- Closes an accessory port in the side of a circuit breaker until an accessory is fitted.
- Datum: centre of the port, on the outer face.
- The recess is 22.7 x 8.5 mm and 0.9 mm deep. Nothing may stand out of it, as another device sits alongside.
- The recess floor is 0.9 mm thick. It has two holes, 1.3 mm long and 2.6 mm wide, centred 6.1 mm either side of the datum along the length.
- It also has a slot 6.5 x 2.6 mm, centred 3.85 mm along and 1.9 mm across, that must stay covered.
- Behind the floor, 1.5 mm is free at the holes.
- Pushed in by hand from outside, once; it must stay on in handling.
- Indoor air, flame-retardant; 400,000 a year.

A snap-in plate needs no other fastener. I mould it in unfilled flame-retardant PA6, which bends further than a glass-filled grade.

The plate is 22.4 x 8.2 x 0.9 mm, flush in its recess with 0.15 mm all round. Two hooks, 2.4 mm wide, reach 2.2 mm down through the holes. Their 0.3 mm barbs face outward and catch under the 0.9 mm floor with 0.05 mm of play.

The barbs are wider apart than the holes, so the plate has to bow as it goes in. Its ends are therefore relieved by 0.3 mm underneath, from 7.3 mm outward, which gives them room to dip. I estimate about 3% strain at the hooks, acceptable for a single fitting but still to be tested.

A slide at each end of the mould forms the barb and the relief together. The plate also has a small slot and a round hole.

The part in CadQuery (millimetres):

```python
"""Side cover. The origin is the port's centre on the recess floor, 0.9 mm below the datum on the outer face; Z points outward."""

import cadquery as cq

RECESS = 0.9
PORT_SIZE = (22.4, 8.2)
PORT_HOOK = 6.7
PORT_BARB, PORT_SEAT, PORT_RELIEF = 0.3, 7.3, 0.3


plate = (
    cq.Workplane("XY")
    .rect(*PORT_SIZE)
    .extrude(RECESS)
    .edges("|Z")
    .fillet(0.3)
    .faces(">Z")
    .workplane(origin=(0, 0, 0))
    .slot2D(3.4, 1.2)
    .cutThruAll()
    .faces(">Z")
    .workplane(origin=(0, 0, 0))
    .pushPoints([(9.7, 2.6)])
    .hole(1.2)
)

# The ends are relieved underneath, which leaves the plate room to bow in its recess
relief = (
    cq.Workplane("XY")
    .pushPoints([(side * (PORT_SEAT + PORT_SIZE[0]) / 2, 0) for side in (1, -1)])
    .box(PORT_SIZE[0] - PORT_SEAT, 2 * PORT_SIZE[1], PORT_RELIEF, centered=(True, True, False))
)

# hooks, which go in as the plate bows
hook = (
    cq.Workplane("XZ", origin=(PORT_HOOK, 0, 0))
    .polyline([(0, 0), (-0.8, 0), (-0.8, -2.2), (-0.2, -2.2), (PORT_BARB, -1.2), (PORT_BARB, -0.95), (0, -0.95)])
    .close()
    .extrude(1.2, both=True)
)

result = plate.cut(relief).union(hook).union(hook.mirror("YZ"))
```
